Design the frame that holds a cabinet filter fan in its wall. It enters a 177 mm (+1, 0) square cut-out from outside and must grip sheet of 1, 1.5, 2, 2.5 and 3 mm without tools. It also takes M4 countersunk screws at the corners and mid-sides of a 185 mm square.

Depths run inward from the back edge of the grille's rim:
- Grille: rim 200.4 mm square inside, seats at −3. Four 8 mm wide hooks hold at 15, at x ±84.4, y +46 and −52.
- Mat: 171 mm square, back at 15.
- Gasket: 3 mm foam, 196 mm square, with four tabs 20.8 mm wide at x ±60.5 that reach in to y ±83.5; needs 25% squeeze and pushes with up to 90 N.
- Fan carrier: 170.8 mm square, seats at 18, with 2.9 mm screws from the front on a 152 mm square.

Water from the mat must drain outward against 75 Pa suction. A hand may push the mat's support with 50 N; gaps under 12 mm. −10 to 55 °C, UL 94 V-0, 20,000 a year.

One moulding in ABS V0 can combine flange, tray, grid and clips, and the volume pays for the mould.

No single clip face suits 1 to 3 mm sheet with a 3 mm gasket, so each of four clips has three fingers, for sheet up to 1.5, 2.25 and 3 mm. They are 1.5 mm thick at the root and bend about 2.2 mm going in. Notches in the flange let the core reach them, so an open-and-shut mould will do. A hood closes each clip off from the mat, and a tab of the gasket plugs its notch.

A lip and sixteen bearers stop the flange on the wall with the gasket at 1.4 mm, so screws can't crush it.

The floor falls forward at 3° to two gutters. The ledge stands 8.5 mm above its front edge, while 75 Pa lifts water 7.6 mm.

The grid's gaps stay under 8 mm. Five uprights, 17 mm deep in the middle, carry the hand's push. Windows in the ledge let steel form the catches' backs.

The model, in FreeCAD:

```python
"""Base."""

import FreeCAD as App
import Part
from FreeCAD import Vector
from math import radians, tan

WALL, EDGE_R = 2, 0.6
DRAFT = 1
RIB_DRAFT = 0.5
SHUT_DRAFT = 3  # where the mould's halves meet
FLANGE, FLANGE_R = 199, 5
FLANGE_FRONT, FLANGE_BACK = -3, -1
GASKET_SEAT, WALL_FACE = 196.4, 0.4  # the lip round the seat stops on the wall with the gasket at 1.4
HOLE_SQUARE, HOLE_D, HOLE_SINK = 185, 4.5, 8  # optional wall screws, DIN 965 M4
BEARER_X, BEARER_Y, BEARER_L, BEARER_W = 4.5, 93, 6, 4  # two beside each hole bear the screw's pull on the wall
PAD_X, PAD_Y, PAD_D, PAD_DEPTH = 77, 91, 6, 0.2  # seats of the ejector pins
TRAY, TRAY_INSIDE, TRAY_DEPTH, TRAY_R = 176, 171, 26, 2  # enters the trade's 177 mm square cut-out
LAND_X, LAND_W, LAND_SPAN = 44, 4, 176.7  # wedges that centre the tray between its clips
FLOOR_FALL = 3  # degrees; the mat's water runs out forward
DRAIN_X, DRAIN_W, DRAIN_DEPTH = 13, 10, 1  # two gutters lead it down the flange and through the grille's rim
GRID_FRONT, GRID_BACK = 15, 18
GRID_W, GRID_H = 160, 154  # inside the ledge that the mat seals on, which also dams the water at its foot
BARS, BAR_PITCH, BAR_W, BAR_BACK = 17, 8.55, 1.6, 19
UPRIGHTS, UPRIGHT_PITCH, UPRIGHT_W = 5, 26.5, 2.2
BELLY_BACK, BELLY_H = 32, 50  # the uprights are deepest in the middle
SOCKET = 172  # takes the carrier
CLIP_X = 60.5
SHEETS = (1.5, 2.25, 3)  # a clip has three fingers, each for walls up to this thick
FINGER_W, FINGER_PITCH = 4.3, 5.35
CLIP_ROOT, CLIP_KNEE, CLIP_T = 22, 11, 1.5  # two depths, and the thickness at the root
KNEE_Y, TREAD_Y, FACE_Y, CREST_Y = 88.3, 88.8, 89.9, 90.5  # bites 1.5 to 2 in a cut-out of 177, over 0.5 in one of 178
CLIP_PLAY, CLIP_SWING = 0.35, 0.25  # behind the wall; the crest is set back further, as bending swings it forward
CLIP_NOSE, CLIP_LAND = 1, 0.5  # the nose lies in the cut-out; the flat on the crest
NOTCH_W, NOTCH_IN, NOTCH_OUT = 20, 84.3, 92.5
HOOD_W, HOOD_FRONT, HOOD_Y = 23, -1.7, 83  # ramp that walls a clip off from the mat; its lip is raised to let the core pass
CUP_SQUARE, CUP_D, CUP_BORE = 152, 11, 7  # sunk seats of the carrier's screws
CUP_SEAT = 17.6
CUP_BACK = CUP_SEAT + WALL
GRILLE = 204
HOOK_YS = (46, -52)  # unequal, so that the grille latches only with its slats sloping outward
HOOK_W = 8
CATCH_X, CATCH_RAMP = 84.4, 6  # crest and length of a catch on the tray's side wall
CATCH_WINDOW, WINDOW_X = (3.4, HOOK_W + 2), 83.7  # in the ledge behind it
GASKET_R = 3.5
CARRIER_SCREW = (2.9, 9.5, 5.5, 2.4)
SCREW_PLAY = 0.7  # in a moulded clearance hole


def pos(x, y):
    return App.Placement(Vector(x, y, 0), App.Rotation())


def rot(angle):
    return App.Placement(Vector(), App.Rotation(Vector(0, 0, 1), angle))


def copies(shape, places):
    return [shape.transformed(place.toMatrix()) for place in places]


def prism(points, along):
    return Part.Face(Part.makePolygon(points + points[:1])).extrude(along)


def wedge(low, high, bottom, top):
    """A block between two depths, with its (x, y) sizes at the low and the high one."""
    (x1, y1), (x2, y2) = bottom, top
    block = Part.makeWedge(-x1 / 2, low, -y1 / 2, -y2 / 2, -x2 / 2, x1 / 2, high, y1 / 2, y2 / 2, x2 / 2)
    return block.rotated(Vector(), Vector(1, 0, 0), 90)


def corners(square):
    return [(x * square / 2, y * square / 2) for x, y in ((1, 1), (-1, 1), (-1, -1), (1, -1))]


def drafted(width, height, start, end, angle=DRAFT, radius=0, at=(0, 0)):
    """A block of this size at depth start, which narrows toward depth end."""
    inset = abs(end - start) * tan(radians(angle))
    (low, a), (high, b) = sorted([(start, 0), (end, inset)])
    if radius:
        x, y = width - 2 * radius, height - 2 * radius
        across = wedge(low, high, (width - 2 * a, y), (width - 2 * b, y))
        upright = wedge(low, high, (x, height - 2 * a), (x, height - 2 * b))
        cone = Part.makeCone(radius - a, radius - b, high - low, Vector(0, 0, low), Vector(0, 0, 1), 90)
        rounds = copies(cone, [pos(i * x, j * y) * rot(90 * k) for k, (i, j) in enumerate(corners(1))])
        block = across.multiFuse([upright] + rounds).removeSplitter()
    else:
        block = wedge(low, high, (width - 2 * a, height - 2 * a), (width - 2 * b, height - 2 * b))
    return block.translated(Vector(at[0], at[1], 0))


WALL_HOLES = [(x * HOLE_SQUARE / 2, y * HOLE_SQUARE / 2) for x in (-1, 0, 1) for y in (-1, 0, 1) if x or y]
CLIPS = [rot(turn) * pos(x, 0) for turn in (0, 180) for x in (-CLIP_X, CLIP_X)]
FINGERS = [(pos((k - 1) * FINGER_PITCH, 0), sheet) for k, sheet in enumerate(SHEETS)]
HOOKS = [pos(0, y) * rot(turn) for turn in (0, 180) for y in HOOK_YS]


def tray_room():
    above_floor = drafted(GRILLE, GRILLE, FLANGE_FRONT, GRID_FRONT, FLOOR_FALL, at=(0, (GRILLE - TRAY_INSIDE) / 2))
    return drafted(TRAY_INSIDE, TRAY_INSIDE, FLANGE_FRONT, GRID_FRONT, radius=EDGE_R).common(above_floor)


def clip_window():
    """The notch in the flange, which runs on outside the hood as the clip's pocket."""
    return drafted(NOTCH_W, NOTCH_OUT - NOTCH_IN, FLANGE_FRONT, CLIP_ROOT, SHUT_DRAFT, at=(0, (NOTCH_IN + NOTCH_OUT) / 2))


def clip_back():
    """(y, z) along a clip's outer face: root, knee and crest."""
    root = TRAY / 2 - (CLIP_ROOT - FLANGE_BACK) * tan(radians(DRAFT))
    return (root, CLIP_ROOT), (KNEE_Y, CLIP_KNEE), (CREST_Y, WALL_FACE + SHEETS[-1] + CLIP_PLAY + CLIP_SWING + CLIP_LAND)


def clip_finger(sheet):
    """The wall bends it in on its ramp. It springs out behind any sheet up to this thick, and then stands unbent, or bent by about 0.3 in a cut-out of 177."""
    root, knee, crest = clip_back()
    face = WALL_FACE + sheet + CLIP_PLAY
    outline = [(TREAD_Y - CLIP_NOSE, face - CLIP_NOSE), (TREAD_Y, face - CLIP_NOSE), (TREAD_Y, face), (FACE_Y, face),
               (CREST_Y, face + CLIP_SWING), crest, knee, root, (root[0] - CLIP_T, CLIP_ROOT)]
    finger = prism([Vector(-FINGER_W, y, z) for y, z in outline], Vector(2 * FINGER_W, 0, 0))
    return finger.common(drafted(FINGER_W, GRILLE, CLIP_ROOT, 0, RIB_DRAFT))


def grid_upright():
    half = [(GRID_H / 2 + 0.5, GRID_FRONT), (GRID_H / 2 + 0.5, GRID_BACK - 0.5), (BELLY_H / 2, BELLY_BACK)]
    outline = half + [(-y, z) for y, z in reversed(half)]
    upright = prism([Vector(-UPRIGHT_W, y, z) for y, z in outline], Vector(2 * UPRIGHT_W, 0, 0))
    return upright.common(drafted(UPRIGHT_W, TRAY, GRID_FRONT, BELLY_BACK, RIB_DRAFT))


def grille_catch():
    wall = SOCKET / 2
    outline = [(wall, GRID_FRONT - CATCH_RAMP), (wall, GRID_FRONT), (CATCH_X, GRID_FRONT), (CATCH_X, GRID_FRONT - 1)]
    return prism([Vector(x, -HOOK_W / 2, z) for x, z in outline], Vector(0, HOOK_W, 0))


def wall_hole():
    front = Vector(0, 0, FLANGE_FRONT)
    sink = Part.makeCone(HOLE_SINK / 2, 0, HOLE_SINK / 2, front)
    return Part.makeCylinder(HOLE_D / 2, WALL_FACE - FLANGE_FRONT + 1, front).fuse(sink)


def cup_hole():
    front = Vector(0, 0, GRID_FRONT)
    bore = Part.makeCylinder(CUP_BORE / 2, CUP_SEAT - GRID_FRONT, front)
    return Part.makeCylinder((CARRIER_SCREW[0] + SCREW_PLAY) / 2, CUP_BACK - GRID_FRONT + 1, front).fuse(bore)


window, catch, upright = clip_window(), grille_catch(), grid_upright()
fingers = [clip_finger(sheet).transformed(place.toMatrix()) for place, sheet in FINGERS]
hood = drafted(HOOD_W, SOCKET / 2 - HOOD_Y, HOOD_FRONT, GRID_FRONT, -FLOOR_FALL, at=(0, (SOCKET / 2 + HOOD_Y) / 2))
bearer = drafted(BEARER_L, BEARER_W, FLANGE_BACK, WALL_FACE, radius=1)
drain = drafted(DRAIN_W, FLANGE - TRAY_INSIDE + 1, FLANGE_FRONT, FLANGE_FRONT + DRAIN_DEPTH, at=(0, -FLANGE / 2))
bar = drafted(GRID_W + 1, BAR_W, GRID_FRONT, BAR_BACK)
land = drafted(LAND_W, LAND_SPAN, FLANGE_BACK, GRID_FRONT, SHUT_DRAFT)
catch_window = drafted(*CATCH_WINDOW, GRID_BACK, GRID_FRONT, at=(WINDOW_X, 0))

# Flange, with the drains in front, and the gasket's recess and the screws' bearers behind
base = drafted(FLANGE, FLANGE, WALL_FACE, FLANGE_FRONT, radius=FLANGE_R)
base = base.makeFillet(EDGE_R, [e for e in base.Edges if e.CenterOfMass.z < FLANGE_FRONT + 0.01])
base = base.cut(drafted(GASKET_SEAT, GASKET_SEAT, WALL_FACE, FLANGE_BACK, radius=GASKET_R))
base = base.cut(copies(drain, [pos(x, 0) for x in (-DRAIN_X, DRAIN_X)]))
bearer_places = [rot(turn) * pos(side * x, BEARER_Y)
                 for x in (BEARER_X, HOLE_SQUARE / 2 - BEARER_X) for turn in (0, 90, 180, 270) for side in (-1, 1)]
base = base.fuse(copies(bearer, bearer_places)).removeSplitter()
base = base.cut(copies(wall_hole(), [pos(x, y) for x, y in WALL_HOLES]))
pad = Part.makeCylinder(PAD_D / 2, PAD_DEPTH, Vector(0, 0, FLANGE_FRONT))
base = base.cut(copies(pad, [pos(x, y) for x in (-PAD_X, PAD_X) for y in (-PAD_Y, PAD_Y)]))

# Tray: the mat's room in front of the floor, the carrier's socket behind it
base = base.fuse(drafted(TRAY, TRAY, FLANGE_BACK, TRAY_DEPTH, radius=TRAY_R)).removeSplitter()
base = base.fuse(copies(land, [pos(x, 0) for x in (-LAND_X, LAND_X)])).removeSplitter()
base = base.cut(tray_room())
base = base.cut(drafted(SOCKET, SOCKET, GRID_BACK, TRAY_DEPTH, -RIB_DRAFT, EDGE_R))

# Grid that carries the mat
base = base.cut(drafted(GRID_W, GRID_H, GRID_BACK, GRID_FRONT))
base = base.fuse(copies(bar, [pos(0, (k - (BARS - 1) / 2) * BAR_PITCH) for k in range(BARS)])).removeSplitter()
base = base.fuse(copies(upright, [pos((k - (UPRIGHTS - 1) / 2) * UPRIGHT_PITCH, 0) for k in range(UPRIGHTS)])).removeSplitter()
cup = drafted(CUP_D, CUP_D, GRID_FRONT, CUP_BACK, radius=1)
cup_places = [pos(x, y) for x, y in corners(CUP_SQUARE)]
base = base.fuse(copies(cup, cup_places)).removeSplitter()
base = base.cut(copies(cup_hole(), cup_places))

# Wall clips in their pockets, and catches for the grille's hooks
base = base.fuse(copies(hood, CLIPS)).removeSplitter()
base = base.cut(copies(window, CLIPS))
base = base.fuse([f for finger in fingers for f in copies(finger, CLIPS)]).removeSplitter()
base = base.cut(copies(catch_window, HOOKS))
base = base.fuse(copies(catch, HOOKS)).removeSplitter()

result = base
Part.show(result)
```
